Sliding along a rail, the carriage grips a drill's shank and pushes it toward a grinding wheel; the datum is the end of the shank, on the drill's centre plane at the height of the rail's top. The rail lies 15.5 to 31 mm to the far side, 13 mm deep, with a 6 mm slot at 23.5 mm and a keeper screwed on from below by two M3 screws; a feed screw 7 mm below the datum pushes on the back with the face of its 21.5 mm dial, which is read against a line on the carriage's near side, and its 3.94 mm journal passes through to a clip and disc springs that pull with 35 N. Shanks of 5 to 13 mm are clamped by an M3 screw from above, in line with a 90° V whose root is 5 mm below the datum, and are loaded from the near side; feeding takes 30 N, grit falls everywhere, and 4,000 are needed a year.

The shank has to go in sideways, so the body is a C open to the near side. Its lower jaw is a 90° V, 9 mm long, and ends at a wall that backs the shank and takes the 30 N of feed. The upper jaw starts 14.5 mm above the rail's top, clear of a 13 mm shank at 10.7 mm, and is 5 mm thick for the M3 thread.

An arm reaches over the rail to a tongue 19 mm long and 5.9 mm wide, which has 0.1 mm of play in the slot. It stands 0.3 mm out below the rail, so the keeper can be screwed tight without binding.

A 4 mm reamed hole takes the journal, and a pocket open below gives access to its springs and clip. A slit at the foot of the back wall lets grit out to the near side. It runs 0.2 mm past the V's root: if it stopped 2.5 mm short, grit could lie 2.5 mm deep there and hold a thin shank off the wall. It starts 0.3 mm inside the wall, so that its draft leaves no ledge there; the far half of a 5 mm shank still bears on the wall.

It is die-cast in aluminium A380. The tongue and the sliding face are milled, the rest painted.

The model, in FreeCAD:

```python
"""Carriage."""

import math
import FreeCAD as App
import Part
from FreeCAD import Vector

PITCH = {2: 0.4, 3: 0.5, 4: 0.7, 5: 0.8, 6: 1}
STOCK = 0.4  # on the machined faces of castings
EASE = 0.8  # inside corners of castings and mouldings
DECK = 13
FEED_Z = -7
HALF = 7
VEE = 5
RAIL_Y = (15.5, 31)
SLOT_Y = 23.5
SLOT_WIDTH = 6
CARRIAGE_X, CARRIAGE_Z, CARRIAGE_WALL, JAW_Z, SHANK_X = (-10, 9), (-18, 19.5), 3, 14.5, 5
BODY_Y = 14.5
TONGUE = SLOT_WIDTH - 0.1
TONGUE_Z = -DECK - 0.3
KEEPER_SCREWS = (-5.5, 4.5)
JOURNAL_D = 4


def hole(at, along, d, depth, size, reach):
    """A drilled hole, opened to size by a tap or reamer as far as reach."""
    return dict(at=Vector(*at), along=Vector(*along), d=d, depth=depth, size=size, reach=reach)


def tapped(at, along, size, length, through=False):
    reach = length + 2.5 * PITCH[size] * through
    return hole(at, along, round(size - PITCH[size], 2), reach + 2 * PITCH[size], size, reach)


CARRIAGE_HOLES = [
    hole((CARRIAGE_X[0], 0, FEED_Z), (1, 0, 0), 3.8, 5, JOURNAL_D, 5),
    tapped((SHANK_X, 0, CARRIAGE_Z[1]), (0, 0, -1), 3, CARRIAGE_Z[1] - JAW_Z, True),
    *[tapped((x, SLOT_Y, TONGUE_Z), (0, 0, 1), 3, 7) for x in KEEPER_SCREWS],
]


def pad(ys, zs, xs, angle):
    """A rectangle at the first of xs, extruded to the second; it narrows by the draft angle."""
    points = [(ys[0], zs[0]), (ys[1], zs[0]), (ys[1], zs[1]), (ys[0], zs[1])]
    return flared(points, xs, -angle)


def flared(points, xs, angle):
    """A convex polygon in YZ at the first of xs, widening by the draft angle to the second."""
    length = xs[1] - xs[0]
    growth = abs(length) * math.tan(math.radians(angle))
    corners = [Vector(xs[0], y, z) for y, z in points]
    wide = []
    for i, corner in enumerate(corners):
        before = (corner - corners[i - 1]).normalize()
        after = (corners[(i + 1) % len(corners)] - corner).normalize()
        shift = (before - after) * (growth / before.cross(after).x)
        wide.append(corner + shift + Vector(length, 0, 0))
    sections = [Part.makePolygon(c + c[:1]) for c in (corners, wide)]
    return Part.makeLoft(sections, True, True)


def rounded(points, z, inset):
    """A square-cornered outline, counterclockwise, with 1.5 mm corners, then moved inwards."""
    corners = [Vector(x, y, z) for x, y in points]
    arcs = []
    for i, corner in enumerate(corners):
        before = (corner - corners[i - 1]).normalize()
        after = (corners[(i + 1) % len(corners)] - corner).normalize()
        centre = corner + (after - before) * 1.5
        r = 1.5 - inset * before.cross(after).z  # inside corners grow
        middle = centre + (before - after) * (r / math.sqrt(2))
        arcs.append((centre - after * r, middle, centre + before * r))
    edges = []
    for i, arc in enumerate(arcs):
        edges.append(Part.Arc(*arc).toShape())
        edges.append(Part.LineSegment(arc[2], arcs[(i + 1) % len(arcs)][0]).toShape())
    return Part.Wire(edges)


def core(points, top):
    """A drafted core with rounded corners, rising from the underside."""
    inset = (top - CARRIAGE_Z[0]) * math.tan(math.radians(1.5))
    return Part.makeLoft(
        [rounded(points, CARRIAGE_Z[0], 0), rounded(points, top, inset)], True, True
    )


def eased(body):
    """Rounds the edges of the top face."""
    top = max(body.Faces, key=lambda face: face.CenterOfMass.z)
    return body.makeFillet(EASE, top.Edges)


def drill(body, holes):
    for h in holes:
        r, depth, size, reach = h["d"] / 2, h["depth"], h["size"], h["reach"]
        at, along = h["at"], h["along"]
        start = at - along * 0.5
        for tool in (
            Part.makeCylinder(r, depth + 0.5, start, along),
            Part.makeCone(r, 0, 0.6 * r, at + along * depth, along),
            Part.makeCylinder(size / 2, reach + 0.5, start, along),
        ):
            body = body.cut(tool)
    return body


def carriage_pocket():
    """Cores the carriage from below and holds the feed screw's springs and clip."""
    x, y = CARRIAGE_X[0] + CARRIAGE_WALL, -4.9
    shallow = eased(core([(x, y), (6, y), (6, 11.5), (x, 11.5)], -8))
    middle = eased(core([(x, y), (-2, y), (-2, 7.3), (6, 7.3), (6, 11.5), (x, 11.5)], 0))
    deep = core([(x, y), (-2, y), (-2, 2.3), (x, 2.3)], 14)
    return shallow.fuse(middle).removeSplitter().fuse(deep).removeSplitter()


def carriage_slit():
    """Lets grit out at the foot of the back wall, from just past the V's root."""
    xs, ys, zs = (-0.3, 1.3), (-HALF - 1, 0.2), (-VEE - 1, 1.5)
    inset = (ys[1] - ys[0]) * math.tan(math.radians(2))  # its draft leaves no ledge at the wall
    return Part.makeWedge(
        xs[0], ys[0], zs[0], zs[0] + inset, xs[0] + inset,
        xs[1], ys[1], zs[1], zs[1] - inset, xs[1] - inset,
    )


def carriage_casting():
    (low, top), near, far = CARRIAGE_Z, SLOT_Y - TONGUE / 2 - STOCK, SLOT_Y + TONGUE / 2 + STOCK
    blocks = [
        ((-HALF, BODY_Y), (low, 5.5)),  # body
        ((-HALF, 4.5), (0, top)),  # jaw
        ((0, RAIL_Y[1]), (-STOCK, 5.5)),  # arm over the rail
        ((near, far), (TONGUE_Z - STOCK, 3)),  # tongue
    ]
    pads = [pad(ys, zs, (0, x), 1) for x in CARRIAGE_X for ys, zs in blocks]
    body = pads[0].multiFuse(pads[1:]).removeSplitter()

    vee = [(0, -VEE), (HALF, HALF - VEE), (HALF, JAW_Z), (-JAW_Z - VEE, JAW_Z)]
    front = [(-HALF - 2, 0.5), (0, 0.5), (0, 5), (-HALF - 2, 5)]
    mouth = flared(vee, (0, CARRIAGE_X[1]), 0.5).fuse(flared(front, (0, CARRIAGE_X[1]), 0.5))
    index = flared(
        [(0.4 - HALF, FEED_Z), (-HALF - 0.6, FEED_Z + 1), (-HALF - 0.6, FEED_Z - 1)],
        (-0.5, CARRIAGE_X[0]),
        1,
    )  # index line of the dial
    return body.cut(mouth).cut(index).cut(carriage_pocket()).cut(carriage_slit())


near, far = SLOT_Y - TONGUE / 2, SLOT_Y + TONGUE / 2
profile = [(BODY_Y + 0.3, -20), (BODY_Y + 0.3, 0), (near, 0), (near, TONGUE_Z),
           (far, TONGUE_Z), (far, 0), (35, 0), (35, -20), (BODY_Y + 0.3, -20)]
machined = Part.Face(Part.makePolygon([Vector(-12, y, z) for y, z in profile])).extrude(
    Vector(24, 0, 0)
)

result = drill(carriage_casting().cut(machined), CARRIAGE_HOLES).removeSplitter()
Part.show(result)
```
